- This part takes the upper end of a suspension damper and ties together the two upright plates of a welded aluminium axle cradle.
- Datum: centre of the damper bracket's seat, z up, x outward along the axle.
- Plates: parallel to x, 4.76 thick, inner faces at y ±58. Their top edges are at z 0 and run from x -86 to 25.
- Damper bracket: foot 40 x 30, pressed against this part from below, with two M5 screws at x ±13 that enter from below.
- A cover sheet lies 10 mm above the plates' edges.
- Load: half of a 140 kg vehicle on one wheel, doubled for shock, is 1.37 kN. Through the suspension's lever that makes 2.0 kN, upward.
- Wet and dirty, under a vehicle cover.
- 400 a year.

The damper pushes up in the middle of a 116 mm span, so this is a short beam. I make it a flat plate, laser-cut from 5052 aluminium, which welds to the cradle's plates.

Thickness follows from bending. 2.0 kN × 116 / 4 gives 58 N m. Across the two screw holes 80 mm of the 90 mm width is left, and at 6.35 thick the stress is 108 MPa. A 4.76 plate would reach 192 MPa, which is the alloy's yield.

The plate is 120.8 wide across the span and ends halfway over each cradle plate. That leaves a 2.4 mm ledge outside for the weld. Along the axle it runs from -65 to 25, flush with the plates' outer ends.

The bracket's screws go into M5 threads tapped right through the plate. No nuts are needed in the 10 mm under the cover, and the upward push goes through the bracket's foot, so the threads don't have to carry it.

The model, in CadQuery:

```python
"""Cradle bridge. x starts at the vehicle's middle, so the brief's datum lies at x = 150 here; y and z are the brief's."""

import cadquery as cq

THICK = 4.76
HEAVY = 6.35
CLEVIS_PITCH = 26
CRADLE_X = 175
CRADLE_IN = 58
BRIDGE_L = 90
TOP_EYE_X = 150

bridge = (
    cq.Workplane("XY", origin=(CRADLE_X - BRIDGE_L / 2, 0, 0))
    .box(BRIDGE_L, 2 * CRADLE_IN + THICK, HEAVY, centered=(True, True, False))
    .edges("|Z")
    .fillet(3)
    .faces(">Z")
    .workplane(origin=(TOP_EYE_X, 0, 0))
    .pushPoints([(-CLEVIS_PITCH / 2, 0), (CLEVIS_PITCH / 2, 0)])
    .hole(5)  # M5
)

result = bridge
```
